- Holds the small air cylinder that moves a screwdriver up and down on a robot's head.
- Datum: front of the tool plate y = 0, forward positive; cylinder axis x = 0; cylinder's lower shoulder z = 0.
- Cylinder: stands upright at y = 17, on its shoulder. An M8 × 1 nose, 8 long, points down, with a nut 13 across flats and 4 high.
- Tool plate: M3 threads at x = ±11, z = −13.
- Screwdriver: 32 diameter, axis at x = 24, y = 41, slides vertically past.
- Load: 47 N up when the cylinder pushes, 39 N down when it draws back, at every screw. A floating joint below takes up small errors of line.
- Dry workshop; 300 a year.

An upright face to screw on and a level shelf to stand on make an angle, so the bracket is laser-cut from 2 mm DC01 steel and folded once. Milling it from solid would only add work.

The shelf reaches 26 forward and the leg 19 down, both 30 wide. At that width the corner still passes the screwdriver by 1.5 mm. The cylinder's nose takes the 2 mm sheet and the 4 mm nut, with 2 to spare. Its hole is 8.3.

The push makes 47 N × 17 mm = 800 N mm in the leg. Across the two screw holes 23 mm of width remain, a modulus of 15.5 mm³, so the stress is 52 MPa, moderate for mild steel that is loaded at every screw. The shelf gives by some 0.05 mm along the rod, which the cylinder's stroke makes up; the floating joint swallows the slight tilt.

The bracket is tumbled and zinc plated.

The model, in FreeCAD:

```python
"""Cylinder bracket. Here y = 0 is the tool plate's front, but forward is -y; the cylinder's axis is at x = -24 and its lower shoulder at z = 228."""

import math
import FreeCAD as App
import Part
from FreeCAD import Vector

UP = Vector(0, 0, 1)
RIGHT = Vector(1, 0, 0)
FRONT = Vector(0, -1, 0)
SIDES = (-1, 1)

CLEARANCE = {3: 3.4, 4: 4.5, 5: 5.5, 6: 6.6}
BLOCK_12 = (27, 13, 3, 45.4, 32.4, 20, 3.5)
SLIDE_BACK, SLIDE_T = -BLOCK_12[1], 8
SLIDE_MID = SLIDE_BACK - SLIDE_T / 2
CYLINDER_X = -24
CYLINDER_Z = (220, 228, 305)
BRACKET_T = 2
CYLINDER_NOSE_D = 8
BRACKET_HALF = 15
CYLINDER_BRACKET_SEATS = [Vector(CYLINDER_X + side * 11, 0, 215) for side in SIDES]


def angle(long, high, t):
    """The section of a sheet folded once, at an inside radius of one thickness."""
    outer = -2 * t + 2 * t * math.sqrt(0.5)
    inner = -2 * t + t * math.sqrt(0.5)
    top = Part.makePolygon([
        Vector(0, -2 * t, 0),
        Vector(0, -long, 0),
        Vector(0, -long, -t),
        Vector(0, -2 * t, -t),
    ])
    inside = Part.Arc(Vector(0, -2 * t, -t), Vector(0, inner, inner), Vector(0, -t, -2 * t)).toShape()
    back = Part.makePolygon([
        Vector(0, -t, -2 * t),
        Vector(0, -t, -high),
        Vector(0, 0, -high),
        Vector(0, 0, -2 * t),
    ])
    outside = Part.Arc(Vector(0, 0, -2 * t), Vector(0, outer, outer), Vector(0, -2 * t, 0)).toShape()
    return Part.Face(Part.Wire([*top.Edges, inside, *back.Edges, outside]))


section = angle(26, 19, BRACKET_T).translated(Vector(CYLINDER_X - BRACKET_HALF, 0, CYLINDER_Z[1]))
part = section.extrude(RIGHT * (2 * BRACKET_HALF))

nose_hole = Part.makeCylinder(
    (CYLINDER_NOSE_D + 0.3) / 2,
    BRACKET_T,
    Vector(CYLINDER_X, SLIDE_MID, CYLINDER_Z[1] - BRACKET_T),
    UP,
)
screw_holes = [Part.makeCylinder(CLEARANCE[3] / 2, BRACKET_T, seat, FRONT) for seat in CYLINDER_BRACKET_SEATS]

result = part.cut([nose_hole, *screw_holes])
Part.show(result)
```
